This is the right half of a housing over the aiming drives of a ball launcher. Datum D: the upright pan axis at the deck's top.

- The left half meets it at the middle plane, with 2.9 mm screws 104 mm behind (15 mm up) and 57.5 mm ahead (18.8 mm down).
- The deck is 3 mm thick; its edge lies 62 mm out, from 24 mm ahead to 85 mm behind.
- A steel cheek, face 45 mm out, has M3 threads 45 mm up, 9 mm ahead and behind.
- The tilt axis is 67 mm up. A drum of 43.4 mm radius turns about it; the head's neck needs a window from 66° behind to 72° ahead of upright, 30 mm out. Its edges stop the tilt, with 50 N.
- The fixed column ends 26.5 mm down, 65 mm in radius; screw heads inside 61 mm stand 2.4 mm higher.
- A cable enters in front, 5 mm down, through a 12 mm grommet, over a gear of 51 mm radius, top 12 mm down.
- An 80 mm side cap has four hooks, ±20 mm from the tilt axis both ways.
- 4,000 a year.

A housing with a seam at the middle plane can close round drives that are already fitted. I mould it in ABS with 2.5 mm walls.

A barrel of 47 mm radius surrounds the tilt axis and clears the drum by 1.1 mm. Its window has bevelled edges, which lift a fingertip off as the neck approaches.

The floor opens at 62 mm radius, outside the screw heads, and passes 1 mm over the column's flange. So small a gap needs good location: two ribs with notches grip the deck's edge, with 0.05 mm of play above and below. Two bosses reach in to the cheek for M3 screws.

A shelf behind the grommet, 1.3 to 1.6 mm above the gear, keeps the cable off its teeth. At the seam, the rear boss takes a sunk screw head, and the front one a thread.

The barrel's end is a flat plate with four slots for the cap's hooks, and a hole of 24 mm round the tilt axis.

The part in FreeCAD (millimetres):

```python
"""Pan shell right. Datum D lies at (0, 0, 383); X points out from the seam, Y to the rear and Z up."""

import math
import FreeCAD as App
import Part
from FreeCAD import Vector

WALL = 2.5  # mouldings
DRAFT = 1
STEEL = 2
PILOT = {2.2: 1.7, 2.9: 2.3, 3.5: 2.8}  # thread-forming screws: cored hole
CLEAR = {2.2: 2.5, 2.9: 3.2, 3: 3.4, 3.5: 3.9, 4: 4.5}
BOSS = {2.2: 5, 2.9: 6.2, 3.5: 7.2}
WELL_D, WELL_BOSS_D, SEAM_STEP = 6.4, 9.6, 12  # a sunk screw head, and the boss round it; that reaches past the seam, so that the other half's boss is cored to its root
SEAM_FLOOR = 4.5 - SEAM_STEP
DECK_Z, DECK_T, DECK = 383, 3, (62, -24, 85)  # its top, thickness, and half width, front and back
CHEEK_X = 43
CHEEK_SHELL_HOLES = [(-9, 45), (9, 45)]
LOCATING_PLAY = 0.05
FORK_Y, FORK_GRIP = (23, 74), 2.7  # where the housing grips the deck's edges
SHELF = (-55, -38, 371.9, 374.6)  # in the housing, between the loom and the pan gear's teeth: front, back, underside and top
PAN_FLOOR_Z, PAN_ROOF_Z, PAN_OPENING_R = 357.5, 448, 62
PAN_LEVELS = [(71, -66, 16, 100, 2.6, 2.2, PAN_FLOOR_Z, PAN_FLOOR_Z), (92, -66, 14, 120, 2.8, 2.3, 404, 384), (77, -41, 44, 106, 2.1, 2.6, 428, 428), (63, -27, 48, 92, 2, 2.8, PAN_ROOF_Z, PAN_ROOF_Z)]
PAN_FRONT_SCREW, PAN_BACK_SCREW = (-57.5, 364.2), (104, 398)
PAN_GROMMET_Z, GROMMET_HOLE = 378, 12
BARREL_R, BARREL_X, WINDOW_X, WINDOW = 47, 50, 30, (-66, 72)  # the window's angles from upright, forward positive
EAR_R = 40
EAR_HOOK_Y, EAR_HOOK_Z, EAR_HOOK, EAR_BARB = 20, 20, (6, 2, 5), 0.6  # four hooks: width, thickness, and length past the rim
TILT_Z = 450
X, Y, Z = Vector(1, 0, 0), Vector(0, 1, 0), Vector(0, 0, 1)


def lean(length, angle=DRAFT):
    return length * math.tan(math.radians(angle))


def polar(r, angle):
    return r * math.cos(math.radians(angle)), r * math.sin(math.radians(angle))


def peg(at, way, d, length, draft=0):
    """A round body, d across at its foot, that narrows by the draft."""
    if draft:
        return Part.makeCone(d / 2, d / 2 - lean(length, draft), length, Vector(*at), way)
    return Part.makeCylinder(d / 2, length, Vector(*at), way)


def boss(top, way, length, screw):
    """A screw boss from its free end down to its root."""
    return peg(top, way, BOSS[screw], length, -0.6)


def pilot(top, way, depth, screw):
    return peg(top, way, PILOT[screw], depth, 0.55)


def outline(x, points):
    """A closed outline of (y, z) points, square to X."""
    return Part.makePolygon([Vector(x, y, z) for y, z in [*points, points[0]]])


def wedge(x, low, high, height):
    """A body between two outlines, height apart along X."""
    return Part.makeLoft([outline(x, low), outline(x + height, high)], True, True)


def block(x, y0, y1, z0, z1, height, draft=DRAFT):
    """A block that stands on the plane at x and narrows by the draft."""
    low, high = ([(y0 + e, z0 + e), (y1 - e, z0 + e), (y1 - e, z1 - e), (y0 + e, z1 - e)] for e in (0, lean(abs(height), draft)))
    return wedge(x, low, high, height)


def span(x0, x1, y0, y1, z0, z1):
    return Part.makeBox(x1 - x0, y1 - y0, z1 - z0, Vector(x0, y0, z0))


def quarter(along, out, fullness, steps=6):
    """Points of a full ellipse from the seam to its widest place, with draft at the seam."""
    turns = [math.pi / 2 * (k / steps) ** (fullness / 2) for k in range(steps + 1)]
    shares = [(math.sin(t) ** (2 / fullness), abs(math.cos(t)) ** (2 / fullness) if k < steps else 0) for k, t in enumerate(turns)]
    return [(out * u, along * v * (1 - 0.03 * u)) for u, v in shares]


def half_loft(levels, ruled):
    """A half body through rows of points; each row is closed across the seam."""
    wires = []
    for row in levels:
        curve = Part.BSplineCurve()
        curve.interpolate(Points=row, Parameters=[float(k) for k in range(len(row))])
        wires.append(Part.Wire([curve.toShape(), Part.LineSegment(row[-1], row[0]).toShape()]))
    return Part.makeLoft(wires, True, ruled)


def pan_body(wall):
    """The right half of the pan housing with its barrel, or the room inside a wall. It starts a little past the seam."""
    grid = []
    for half, front, wide, back, n_front, n_back, z_front, z_back in PAN_LEVELS:
        plan = quarter(front - wide, half + 2, n_front) + quarter(back - wide, half + 2, n_back)[-2::-1]
        grid.append([Vector(x - 2, wide + y, z_front + (z_back - z_front) * (1 - math.cos(math.pi * (wide + y - front) / (back - front))) / 2) for x, y in plan])
    for level, way in ((0, 1), (-1, -1)):  # floor and roof have draft
        grid[level] = [p + Z * (way * lean(p.x)) for p in grid[level]]
    rows = []
    for i, row in enumerate(grid):
        rows.append([])
        for k, p in enumerate(row):
            along = X * (1 if k == 0 else -1) if k in (0, len(row) - 1) else row[k + 1] - row[k - 1]
            below, above = (along.cross(b - a).normalize() if a != b else Z * s for a, b, s in ((grid[max(i - 1, 0)][k], p, -1), (p, grid[min(i + 1, len(grid) - 1)][k], 1)))
            q = p - (below + above) * (wall / (1 + below.dot(above)))
            x = -2 - wall / 2 if k in (0, len(row) - 1) else q.x
            rows[-1].append(Vector(x, q.y, {0: PAN_FLOOR_Z + wall + lean(x), len(grid) - 1: PAN_ROOF_Z - wall - lean(x)}.get(i, q.z)))
    barrel = peg((-1 - wall / 4, 0, TILT_Z), X, 2 * (BARREL_R - wall), BARREL_X + 1 - wall * 0.75, 0.6)
    scoop = peg((BARREL_X - wall, 0, TILT_Z), X, 2 * (EAR_R + 0.6 + wall), 60, -2)
    return half_loft(rows, True).fuse(barrel).removeSplitter().cut(scoop)


def about_tilt(r, angle):
    """(y, z) from the tilt axis; the angle is from upright, forward positive."""
    return polar(r, 90 + angle)


def tilt_draft(x):
    """The degrees that an edge in the barrel draws in, so far from the seam."""
    return math.degrees(lean(x, 0.8) / BARREL_R)


def pan_openings():
    """For the column, the elbow and the loom. The window's edges are bevelled, so that the neck lifts a fingertip off them."""
    edge = ((30, 0), (BARREL_R - 1.5, 0), (BARREL_R + 0.5, 4), (70, 4))
    fans = [[*[about_tilt(r, WINDOW[0] - a + tilt_draft(x)) for r, a in edge], about_tilt(90, 5), *[about_tilt(r, WINDOW[1] + a - tilt_draft(x)) for r, a in edge[::-1]]] for x in (-5, WINDOW_X)]
    window = wedge(-5, *fans, WINDOW_X + 5).translated(Vector(0, 0, TILT_Z))
    return [peg((0, 0, PAN_FLOOR_Z - 2), Z, 2 * PAN_OPENING_R, 2 + WALL + 1.5), window, peg((0, -60, PAN_GROMMET_Z), Y * -1, GROMMET_HOLE, 15)]


def deck_fork(y):
    """A rib whose notch takes the deck's edge."""
    tip, low, high = DECK[0] - FORK_GRIP, DECK_Z - DECK_T - LOCATING_PLAY, DECK_Z + LOCATING_PLAY
    notch = [(tip - 0.1, low - 0.8), (tip + 0.8, low), (DECK[0] + 0.3, low), (DECK[0] + 0.3, high), (tip + 0.8, high), (tip - 0.1, high + 0.8)]
    profile = Part.makePolygon([Vector(x, y - 3, z) for x, z in [*notch, notch[0]]])
    return block(100, y - 1.15, y + 1.15, low - 4, high + 3.6, tip - 100, 0.55).cut(Part.Face(profile).extrude(Y * 6))


shell = pan_body(0).cut(pan_body(WALL))
shell = shell.common(span(0, 400, -400, 400, -400, 700))
shell = shell.cut(pan_openings())
for y, z in CHEEK_SHELL_HOLES:
    shell = shell.fuse(peg((CHEEK_X + STEEL, y, DECK_Z + z), X, 7, BARREL_X - CHEEK_X - STEEL - 1, -2))
    shell = shell.cut(peg((CHEEK_X, y, DECK_Z + z), X, CLEAR[3], 10))
hooks = [span(CHEEK_X, BARREL_X + 1, y - EAR_HOOK[0] / 2 - 0.2, y + EAR_HOOK[0] / 2 + 0.2, *sorted((TILT_Z + s * (EAR_HOOK_Z - EAR_HOOK[1] - EAR_BARB - 0.3), TILT_Z + s * EAR_HOOK_Z))) for y in (-EAR_HOOK_Y, EAR_HOOK_Y) for s in (-1, 1)]
shell = shell.cut([peg((CHEEK_X, 0, TILT_Z), X, 24, 10), *hooks])

inside = pan_body(WALL / 2)
reach = 70

# the back boss takes a sunk screw that goes in from +X
a, b = PAN_BACK_SCREW
outside = span(0, reach + 1, a - 8, a + 8, b - 8, b + 8).cut(inside)
shell = shell.fuse(peg((-SEAM_STEP, a, b), X, WELL_BOSS_D - 0.2, SEAM_STEP + reach, -0.6).cut(outside))
shell = shell.cut([peg((-SEAM_STEP, a, b), X, BOSS[2.9] + 0.2, 1.5), peg((-SEAM_STEP, a, b), X, CLEAR[2.9], 5), peg((SEAM_FLOOR, a, b), X, WELL_D, 110, -0.6)])

# the front boss takes the thread, in a spigot that locates the halves
a, b = PAN_FRONT_SCREW
shell = shell.fuse([boss((SEAM_STEP, a, b), X, reach, 2.9).common(inside), peg((SEAM_STEP, a, b), X * -1, BOSS[2.9], 1.5)])
deep = max(v.X for v in peg((0, a, b), X, PILOT[2.9], reach).common(inside).Vertexes)
shell = shell.cut(pilot((SEAM_STEP - 1.5, a, b), X, min(deep - SEAM_STEP - 4, 22), 2.9))

shell = shell.fuse([deck_fork(y).common(inside) for y in FORK_Y])

front, back, low, high = SHELF
shelf = block(75, front, back, low, high, -75, 0.55).fuse(block(75, front - 20, back, low, high, GROMMET_HOLE - 75, 0.55)).removeSplitter()
shell = shell.fuse(shelf.common(inside))

result = shell.removeSplitter()
Part.show(result)
```
